We need one arm that serves both joints of a camera stabiliser: 3,000 a year, two in each. It is screwed to a motor's rotor and carries the next plate. Measure from the motor axis and the rotor's end face.

- **Rotor:** 27.5 mm across, with a 7.95 mm boss 2 mm high and three M2 threads, 3 mm deep, on a 12 mm circle.
- **Carried plate:** 25 mm wide and 4 mm thick. Its outer face is 27 mm from the axis, and its end is 1.4 mm ahead of the rotor's face. It has two M2 threads in that end, 17 mm apart. It runs forward and must stay square.
- **Behind:** a fixed ring lies 4 mm behind the rotor's face, with screw heads 1.3 mm high.

In a hard landing the worse joint puts up to 620 N mm on the arm, as twist along its length or as bending out of plane, depending on attitude. One arm also anchors a thin lead. Outdoors, dry; keep it light.

The arm has to start in front of the rotor yet take little length. I mill it from 4 mm 6061-T6 and recess the head to a 2 mm web. The foot then reaches 2 mm back beside the rotor and clears the ring's screw heads by 0.7 mm. The recess is cut to 29 mm, so it clears the 27.5 mm rotor.

An 8 mm bore centres on the boss, and three 2.2 mm holes take the screws. These features are cut in one set-up, which keeps them true to each other. A second set-up cuts the foot's rebate, 0.6 mm deep and 4 mm high, where the carried plate seats square.

Two 4 mm slots save mass and leave a bar for the lead's tie. Beside them the web is 11 × 2 mm. Bending gives at most 620 / 7.3 = 85 MPa and twist about 60 MPa in shear, both well under yield.

The part in build123d (millimetres):

```python
"""Hub arm, the same for both joints. The motor axis is at x = y = 0. z = 0 is the outer face, rebated for the carried plate;
z runs backward, and the rotor's end face bears on the recess's floor at z = 2."""

import math
from build123d import *

PLATE = 4
EDGE_BREAK = 0.3
FOOT_W, NECK_W, BLEND_R = 25, 19, 4
SLOT_W, SLOT_PITCH = 4, 8.5
FOOT_SCREWS = 17  # between the two screws of each corner joint
M2_CLEAR = 2.2
HOUSING = 0.6
ARM_L, ARM_FOOT, ARM_FLARE = 27, 4, 8.5
ARM_SLOT = (8, 21)
HUB_D, HUB_T, HUB_RECESS_D, HUB_BORE = 26, 2, 29, 8
HUB_PCD = 12
LEAD_IN = 0.3
UP = (Align.CENTER, Align.CENTER, Align.MIN)


def polar(r, angle):
    return (r * math.cos(math.radians(angle)), r * math.sin(math.radians(angle)))


FOOT_XS = (-FOOT_SCREWS / 2, FOOT_SCREWS / 2)
HUB_HOLES = [polar(HUB_PCD / 2, 30 + 120 * k) for k in range(3)]
ARM_HOLES = [(x, PLATE / 2 - ARM_L) for x in FOOT_XS]


def span_slot(x, span, width):
    """A slot along y between the two ends of span."""
    return Pos(x, sum(span) / 2) * SlotOverall(abs(span[1] - span[0]), width, rotation=90, mode=Mode.PRIVATE)


def link_outline(head_d, length, foot, flare, slot, let_in=0):
    """A round head on a slotted neck that flares to a foot, length away along -y; let_in runs it on into its housing."""
    side = [(NECK_W / 2, 0), (NECK_W / 2, flare - length), (FOOT_W / 2, foot - length), (FOOT_W / 2, -length - let_in)]
    with BuildSketch() as outline:
        Circle(head_d / 2)
        Polygon(*[(-x, y) for x, y in side], *reversed(side), align=None)
        fillet([v for v in outline.vertices() if abs(abs(v.X) - NECK_W / 2) < 0.01], BLEND_R)
        for x in (-SLOT_PITCH / 2, SLOT_PITCH / 2):
            add(span_slot(x, (-slot[0], -slot[1]), SLOT_W), mode=Mode.SUBTRACT)
    return outline.sketch


def arm_outline():
    return link_outline(HUB_D, ARM_L, ARM_FOOT, ARM_FLARE, ARM_SLOT)


def face_edges(part):
    """The edges of a plate's two faces."""
    return part.edges().group_by(Axis.Z)[0] + part.edges().group_by(Axis.Z)[-1]


with BuildPart() as arm:
    extrude(arm_outline(), PLATE, dir=(0, 0, 1))
    chamfer(face_edges(arm), EDGE_BREAK)
    with Locations((0, 0, HUB_T)):
        Cylinder(HUB_RECESS_D / 2, PLATE, align=UP, mode=Mode.SUBTRACT)
        CounterSinkHole(HUB_BORE / 2, HUB_BORE / 2 + LEAD_IN, counter_sink_angle=90)
    with Locations((0, PLATE - ARM_L, HOUSING)):
        Box(2 * FOOT_W, 2 * PLATE, PLATE, align=(Align.CENTER, Align.MAX, Align.MAX), mode=Mode.SUBTRACT)
    with Locations([(*p, PLATE) for p in HUB_HOLES + ARM_HOLES]):
        Hole(M2_CLEAR / 2)

result = arm.part
```
